Output shaft of a toy's gearbox, with half of its slip clutch. Datum: the gearbox's underside, on the axis, z up.

Bearings: a 5.4 mm bore from z 0 to 1.4, and a 7.2 mm bore from z 8.6 to 11.4. Between them an acetal wheel with a 5.4 mm bore turns on the shaft. From z 6.4 to 8.1 it has a recess of 7.1 mm radius. Four springy leaves, 90° apart, point into it. Their noses reach in to a radius of 6.1 mm, with a driving flank of 50° and a back flank of 25°, and can lift by 0.7 mm.

Above, from z 12, a gear with a hexagon socket 5.1 mm across and 3.8 mm deep is drawn on by a 2.2 mm tapping screw. The clutch slips at 0.17 N m, or 0.25 when its grease has gone. 60,000 a year.

The leaves are acetal, so I mould the hub in PA6; unlike plastics rub better on each other.

A star of 6.8 mm radius has notches 0.7 mm deep, with the noses' own flanks. Each notch is about 1.8 mm wide at its mouth. Sixteen of them stand 2.67 mm apart and leave a land of about 0.8 mm. Twenty, the next number that suits four leaves, would leave only 0.3 mm.

The spindle below is 5.2 mm thick and the journal above 7 mm, each with 0.2 mm of play. A shoulder 0.15 mm under the upper bearing keeps the shaft from rising.

The hexagon is 5 mm across and ends at z 15.8. At 0.245 N m it sees 245/(0.188 × 4.9³) = 11 MPa in torsion.

A 1.76 mm hole takes the screw. From below it widens to 2.6 mm, which thins the wall for moulding.

The model, in CadQuery:

```python
"""Clutch hub."""

from math import cos, radians, tan
import cadquery as cq

CELL = 10  # hole grid, finger width and plate thickness
WALL = 1.4
FIT_DRAFT = 0.6
LEAD_IN = 0.3
PILOT = 1.76
LOW, FACE, LEVEL, FLOAT = 2.1, 2.6, 3.4, 0.15  # underside of the lower stage, tooth width, rise from stage to stage, end float a side
SPINDLE = 5.2
JOURNAL = 7
JOURNAL_TOP = 11.7
HEX, HEX_TOP = 5, 15.8
STAR_R, NOTCHES, NOTCH, WEB = 6.8, 16, 0.7, 0.9
DRIVE_FLANK, BACK_FLANK = 50, 25  # the leaves trail, and their pull helps to lift them, so the flank that drives is the steeper
STAR_Z = LOW + LEVEL + WEB


def turned(*points):
    """A solid of revolution about z through (radius, z) points."""
    return cq.Workplane("XZ").polyline(points).close().revolve(360, (0, 0, 0), (0, 1, 0))


def lean(height, draft=FIT_DRAFT):
    return height * tan(radians(draft))


def bore(diameter, depth):
    """A hole from z = 0 upward, with draft."""
    return turned((0, 0), (diameter / 2, 0), (diameter / 2 - lean(depth), depth), (0, depth))


def vee(out):
    """The corners of a clutch notch on +x, whose flanks run so far out from its bottom."""
    ahead, behind = (out / tan(radians(slope)) for slope in (DRIVE_FLANK, BACK_FLANK))
    return (STAR_R - NOTCH + out, ahead), (STAR_R - NOTCH, 0), (STAR_R - NOTCH + out, -behind)


def make_clutch_hub():
    """The output shaft: it runs in the cover and in the deck, and ends in a hexagon for the drive gear."""
    over = CELL - WALL - FLOAT
    shaft = turned((0, 0.2), (SPINDLE / 2 - LEAD_IN, 0.2), (SPINDLE / 2, 0.2 + LEAD_IN), (SPINDLE / 2, STAR_Z), (STAR_R - 2, STAR_Z), (STAR_R - 2, over), (JOURNAL / 2, over),
                   (JOURNAL / 2, JOURNAL_TOP), (0, JOURNAL_TOP))
    post = (
        cq.Workplane("XY", origin=(0, 0, JOURNAL_TOP))
        .polygon(6, HEX / cos(radians(30)))
        .extrude(HEX_TOP - JOURNAL_TOP, taper=FIT_DRAFT)
    )
    star = cq.Workplane("XY", origin=(0, 0, STAR_Z)).circle(STAR_R).extrude(FACE - WEB)
    notch = cq.Workplane("XY", origin=(0, 0, STAR_Z)).polyline(vee(NOTCH)).close().extrude(FACE - WEB)
    for i in range(NOTCHES):
        star = star.cut(notch.rotate((0, 0, 0), (0, 0, 1), i * 360 / NOTCHES))
    pilot = cq.Workplane("XY").circle(PILOT / 2).extrude(HEX_TOP)
    return star.union(shaft).union(post).cut(bore(SPINDLE / 2, CELL - 0.5)).cut(pilot)


result = make_clutch_hub()
```
